The spindle carries a tiltrotor's side arm and turns with it, ±180°. Measure y outward from the aircraft's centre line, in mm.

Two ball bearings, 25 x 32 x 4, have their inner rings at y 40 to 44 and 106 to 110. A gear with a 25 mm bore sits at y 21.5 to 39.9; it has two radial countersunk holes for M3 at y 25.5, 90° apart. The arm's tube, 25 outside and 23.4 inside, starts at y 113, with a notch 2.1 wide and 9 long in its end. The notch is in line with one of the gear's holes; seen from the arm's tip, the other hole is 90° anticlockwise of it.

Rotor thrust is 60 N across the arm at y 350. Peak torque from the gear is 3.6 N m. A bundle of leads 9.2 mm thick passes through the middle and twists with the arm. In service the arm must pull out outward, leaving the bearings in place. We build 60 a year, for dry, dusty sites.

Bearings and gear slide on from the inner end, so the spindle has one collar, 27 mm across and 3 mm thick, outside the outer bearing. With the gear's screws out, it draws through both rings. The journals are 24.98 mm for a slip fit.

It is turned from 7075-T6 with a 20 mm bore for the leads. Over the first 9 mm the bore narrows to 17 mm, which gives the two M3 threads 4 mm of wall; each screw carries 3.6 / 0.0125 / 2 = 144 N. The mouth is chamfered 1 mm for the leads.

Between the bearings the outside drops 1.5 mm in radius, so only the seats need the fit. The bending moment there is at most 12.5 N m over 328 mm³, or 38 MPa.

Beyond the collar a 23.2 mm spigot, 30 mm long, is bonded into the tube with 0.1 mm of glue all round. A 2 x 2 x 8 mm key in a milled seat enters the tube's notch and sets the arm's angle.

The part in build123d (millimetres):

```python
"""Arm spindle. Its axis is z, which runs outward from the inner end: z = 0 is y 21.5."""

from functools import cache
from build123d import *

LEAD_IN = 0.5
EDGE = 0.3
BEARING = (25, 32, 4)
BOND_GAP = 0.02
JOURNAL_D = BEARING[0] - BOND_GAP
BLOCK_T = 7
INNER_BLOCK_Y, OUTER_BLOCK_Y = 40, 110  # y of the inner bearing's inner face and of the outer bearing's outer face
SPINDLE_Y, SPINDLE_BORE, MOUTH_D, MOUTH_L, COLLAR_D, COLLAR_T, SPIGOT_L = 21.5, 20, 17, 9, 27, 3, 30
RELIEF, RAMP, MOUTH_EDGE = 1.5, 4, 1
GEAR_SCREW_Y = 25.5
ARM_D = 25
TUBE_WALL = 0.8
KEY = (2, 8)
KEY_SEAT = 1
X, Y, Z = Vector(1, 0, 0), Vector(0, 1, 0), Vector(0, 0, 1)
SUB = Mode.SUBTRACT


def boss(at, way, d, length, mode=Mode.ADD):
    """A round boss from a point along a direction."""
    add(Solid.make_cylinder(d / 2, length, Plane(at, z_dir=way)), mode=mode)


def bore(at, way, d, depth, lead=0.0):
    """A hole from a point along a direction, with a lead-in at its mouth."""
    boss(at, way, d, depth, SUB)
    if lead:
        add(Solid.make_cone(d / 2 + lead, d / 2, lead, Plane(at, z_dir=way)), mode=SUB)


def turned(profile):
    """The section of a turned piece from (radius, z) corners."""
    with BuildSketch(Plane.XZ) as section:
        with BuildLine():
            Polyline(*profile, close=True)
        make_face()
    return section.sketch


SPINDLE_COLLAR = OUTER_BLOCK_Y - SPINDLE_Y
SPINDLE_L = SPINDLE_COLLAR + COLLAR_T + SPIGOT_L
SPIGOT_D = ARM_D - 2 * TUBE_WALL - 0.2
RELIEF_Z = (INNER_BLOCK_Y + BLOCK_T - SPINDLE_Y, SPINDLE_COLLAR - BLOCK_T)
GEAR_SCREW_WAYS = (-X, -Y)
KEY_AT = Plane((KEY_SEAT - SPIGOT_D / 2, 0, SPINDLE_COLLAR + COLLAR_T + LEAD_IN + KEY[1] / 2), x_dir=Z, z_dir=-X)


@cache
def make_arm_key():
    """Parallel key DIN 6885 A."""
    with BuildPart() as key:
        with BuildSketch():
            SlotOverall(KEY[1], KEY[0])
        extrude(amount=KEY[0])
    return key.part


@cache
def make_arm_spindle():
    """Slides out of both bearings once the gear's two screws are undone."""
    r, s, way, mouth = JOURNAL_D / 2, SPIGOT_D / 2, SPINDLE_BORE / 2, MOUTH_D / 2
    with BuildPart() as spindle:
        revolve(turned([(mouth, MOUTH_EDGE), (mouth + MOUTH_EDGE, 0), (r - LEAD_IN, 0), (r, LEAD_IN), (r, RELIEF_Z[0]), (r - RELIEF, RELIEF_Z[0] + RAMP), (r - RELIEF, RELIEF_Z[1] - RAMP), (r, RELIEF_Z[1]),
                        (r, SPINDLE_COLLAR), (COLLAR_D / 2, SPINDLE_COLLAR), (COLLAR_D / 2, SPINDLE_COLLAR + COLLAR_T), (s, SPINDLE_COLLAR + COLLAR_T),
                        (s, SPINDLE_L - LEAD_IN), (s - LEAD_IN, SPINDLE_L), (way + EDGE, SPINDLE_L), (way, SPINDLE_L - EDGE), (way, MOUTH_L), (mouth, MOUTH_L)]), Axis.Z)
        for out in GEAR_SCREW_WAYS:
            bore((0, 0, GEAR_SCREW_Y - SPINDLE_Y), out, 3, JOURNAL_D)
        add(KEY_AT.location * make_arm_key(), mode=SUB)
    return spindle.part


result = make_arm_spindle()
```
